- Holds the four wheels inside one rubber track of a slope mower.
- Datum: track's middle plane x 0 (outward positive), midway between the rollers y 0, ground z 0.
- Idlers: 118 diameter, y -312 and 370, z 96; each must shift 15 outward and 30 inward. Rollers: 98 diameter, y ±110, z 86.
- Rims are 34 wide. Each axle unit is 90 long, with an M10 bolt through it.
- The frame's foot rests at z 140, x -76 to -26, y -235 to 345. Braces stand on top at y -152, 42 and 166, out to x 25.
- Tension lugs, 8 thick and 35.6 high, pass through both sides at y -242 and 300, z 96. Each has an M10 nut, 8.4 high, on either face.
- The track's guide teeth reach z 52.
- Across a 50 degree slope: 1,300 N down and 1,500 N sideways. Mud everywhere.
- 600 a year.

The wheels want support at both ends of their axles, and the frame wants a flat seat above them. A channel open downward does both. It is laser-cut from 4 mm S235 and folded twice.

- Width: 91 inside, so the 90 mm axle units go in with 1 mm of play and the bolts draw the sides onto them.
- Ends: the idlers' tops stand at z 155, above the web at 140. The web reaches only a little way over them, cut open for the rims, and the sides run on with round ends.
- Slots: 10.5 wide with 45 mm of travel for the idler bolts.
- Web openings: 42 wide, 4 mm clear on each side of a rim. Two more, 84 long, let mud fall through. The braces stand on bridges between the openings.
- Side windows: 48 x 36. Lug and two nuts take 25 mm of that length, which leaves room to turn the nuts.
- Lower edge: z 62, 10 mm above the guide teeth.

It is welded under the frame's foot and powder coated.

CAD program (FreeCAD, mm):

```python
"""Track beam. A channel over the wheels; its cheeks run on to the slots of the idlers, and have windows in which the tension nuts turn."""

import FreeCAD as App
import Part
from FreeCAD import Vector

TRACK_T = 16
LUG_H = 15
BAND_H = 6
IDLER_R = 59
ROLLER_R = 49
RIM_W = 34
AXLE_Z = LUG_H + TRACK_T + BAND_H + IDLER_R
FRONT_IDLER, REAR_IDLER = (-312, AXLE_Z), (370, AXLE_Z)  # so far back that the mower stands nose up on 50 degrees
ROLLERS = [(y, AXLE_Z - IDLER_R + ROLLER_R) for y in (-110, 110)]
BEARING_W = 14
SPACER_L = 21
AXLE_COLLAR = 20.5
AXLE_BORE = 10.5
BEAM_PLAY = 1
SEAT_END = SPACER_L / 2 + BEARING_W
BEAM_T, BEAM_IN, BEAM_TOP, BEAM_FROM, BEAM_TO, CHEEK_R = 4, 2 * (SEAT_END + AXLE_COLLAR) + BEAM_PLAY, 140, -290, 345, 34
BEAM_W = BEAM_IN + 2 * BEAM_T
BEAM_WINDOWS, BEAM_WINDOW_L = (-18, 228), 84  # mud falls through
SLOT_OUT = 15
SLOT_IN = 30
TENSION_REACH = 70
NUT_WINDOW = (48, 36)
TENSION_Y = (FRONT_IDLER[0] + TENSION_REACH, REAR_IDLER[0] - TENSION_REACH)


def bar(width, z_from, z_to, y_from, y_to, radius):
    """A bar along y, centred on x = 0, with its two long top edges rounded."""
    box = Part.makeBox(width, y_to - y_from, z_to - z_from, Vector(-width / 2, y_from, z_from))
    edges = [e for e in box.Edges if abs(e.CenterOfMass.z - z_to) < 0.01 and abs(abs(e.CenterOfMass.x) - width / 2) < 0.01]
    return box.makeFillet(radius, edges)


def slot(x, y_from, y_to, z, radius, depth):
    """A slot between two centres at height z, that runs from x along +x."""
    a, b = Vector(x, y_from, z - radius), Vector(x, y_to, z - radius)
    c, d = Vector(x, y_to, z + radius), Vector(x, y_from, z + radius)
    wire = Part.Wire([
        Part.LineSegment(a, b).toShape(),
        Part.Arc(b, Vector(x, y_to + radius, z), c).toShape(),
        Part.LineSegment(c, d).toShape(),
        Part.Arc(d, Vector(x, y_from - radius, z), a).toShape(),
    ])
    return Part.Face(wire).extrude(Vector(depth, 0, 0))


def window(size, centre, axis, radius):
    """A box about its centre, with the four edges along axis rounded."""
    box = Part.makeBox(size[0], size[1], size[2], centre - Vector(*size) / 2)
    edges = [e for e in box.Edges if (e.Vertexes[1].Point - e.Vertexes[0].Point).cross(axis).Length < 0.01]
    return box.makeFillet(radius, edges)


front, rear, half = FRONT_IDLER[0] - SLOT_OUT, REAR_IDLER[0] + SLOT_OUT, BEAM_W / 2

# the bent sheet; its inside radius is BEAM_T
beam = bar(BEAM_W, AXLE_Z, BEAM_TOP, BEAM_FROM, BEAM_TO, 2 * BEAM_T)
beam = beam.cut(bar(BEAM_IN, AXLE_Z - 10, BEAM_TOP - BEAM_T, BEAM_FROM - 10, BEAM_TO + 10, BEAM_T))

cheeks = [slot(x, front, rear, AXLE_Z, CHEEK_R, BEAM_T) for x in (-half, half - BEAM_T)]
beam = beam.fuse(cheeks).removeSplitter()

# through both cheeks
cuts = [slot(-half, y, y + SLOT_OUT + SLOT_IN, AXLE_Z, AXLE_BORE / 2, BEAM_W) for y in (front, rear - SLOT_OUT - SLOT_IN)]
for y, z in ROLLERS:
    cuts.append(Part.makeCylinder(AXLE_BORE / 2, BEAM_W, Vector(-half, y, z), Vector(1, 0, 0)))
for y in TENSION_Y:
    cuts.append(window((BEAM_W, *NUT_WINDOW), Vector(0, y, AXLE_Z), Vector(1, 0, 0), 6))

# the wheels look through
openings = [(FRONT_IDLER[0] + SLOT_IN, 100, 6), (REAR_IDLER[0] - SLOT_IN, 100, 6)]
openings += [(y, 64, 6) for y, _ in ROLLERS]
openings += [(y, BEAM_WINDOW_L, 15) for y in BEAM_WINDOWS]
for y, length, radius in openings:
    cuts.append(window((RIM_W + 8, length, 3 * BEAM_T), Vector(0, y, BEAM_TOP - BEAM_T / 2), Vector(0, 0, 1), radius))

result = beam.cut(cuts).removeSplitter()
Part.show(result)
```
